This is one of two parallel beams that form the bed of a 3 m floor track for a robot carriage. It carries a rail and the drive's toothed rack.

Datum: middle of the beam's top face, x outward, y along the track.
- Rail seat: a welded steel strip 5.5 thick at x 10 to 45, with fifteen M6 screws at x 25, every 200 from y −1,400 to 1,400.
- Rack seat: a like strip at x −43 to −23. Its M6 screws stand at x −32, eight at a pitch of 125 about each of y −999, 0 and 999.
- Feet are welded underneath at y −1,370, 0 and 1,370. Eight 50 mm square cross members are welded to the inner side, and eight cover brackets to the outer side.
- The bed is 3,000 long.
- Room: x −52 to 52, between a cable tray and the rollers.
- Load: 4.5 kN down on the rail at any place along it. The rollers bear on it at x 53 to 65, where it overhangs the beam.
- Indoors, painted with the bed. 60 a year.

Bending between the feet decides the section. With 4.5 kN in the middle of a 1,370 span, the moment is 4,500 × 1,370 / 4 = 1.54 kN m. A 100 × 100 × 5 square tube has a section modulus of about 54,000 mm³, so it sees 28 MPa, far below what S235 bears.

The closed section also resists the twist of a rail that sits off its middle. At 100 wide it takes both strips side by side and stays 2 clear of its neighbours on each side.

It is stock tube sawn to 3,000. The 39 M6 threads go through the top wall together with the strips, once the bed is welded, so distortion cannot shift one against the other. The 5 mm wall adds to the strip's 5.5, which gives up to 10.5 of thread.

CAD program (CadQuery, mm):

```python
"""Right beam. The origin is the middle of the tube, 50 below the brief's datum."""

import math
import cadquery as cq

BED_L = 3000
BEAM, BEAM_WALL, BEAM_R, BEAM_X = 100, 5, 10, 150
RAIL_SCREW_X = 175
RAIL_YS = tuple(200 * k for k in range(-7, 8))
MODULE = 2
RACK_TEETH = 159
TOOTH_PITCH = math.pi * MODULE
RACK_L = RACK_TEETH * TOOTH_PITCH
RACK_SCREW_X = 118
RACK_YS, RACK_HOLE_YS = (-RACK_L, 0, RACK_L), tuple(125 * (k - 3.5) for k in range(8))
SCREW_D = 6

RACK_SCREWS = [(RACK_SCREW_X, rack + y) for rack in RACK_YS for y in RACK_HOLE_YS]
RAIL_SCREWS = [(RAIL_SCREW_X, y) for y in RAIL_YS]


def square_tube(size, wall, r, length):
    bore = cq.Workplane("XY").box(size - 2 * wall, length, size - 2 * wall).edges("|Y").fillet(r - wall)
    return cq.Workplane("XY").box(size, length, size).edges("|Y").fillet(r).cut(bore)


# Threads in the top of the beam
tube = (
    square_tube(BEAM, BEAM_WALL, BEAM_R, BED_L)
    .faces(">Z")
    .workplane(origin=(0, 0, 0))
    .pushPoints([(x - BEAM_X, y) for x, y in RAIL_SCREWS + RACK_SCREWS])
    .hole(SCREW_D, BEAM_WALL)
)

result = tube
```
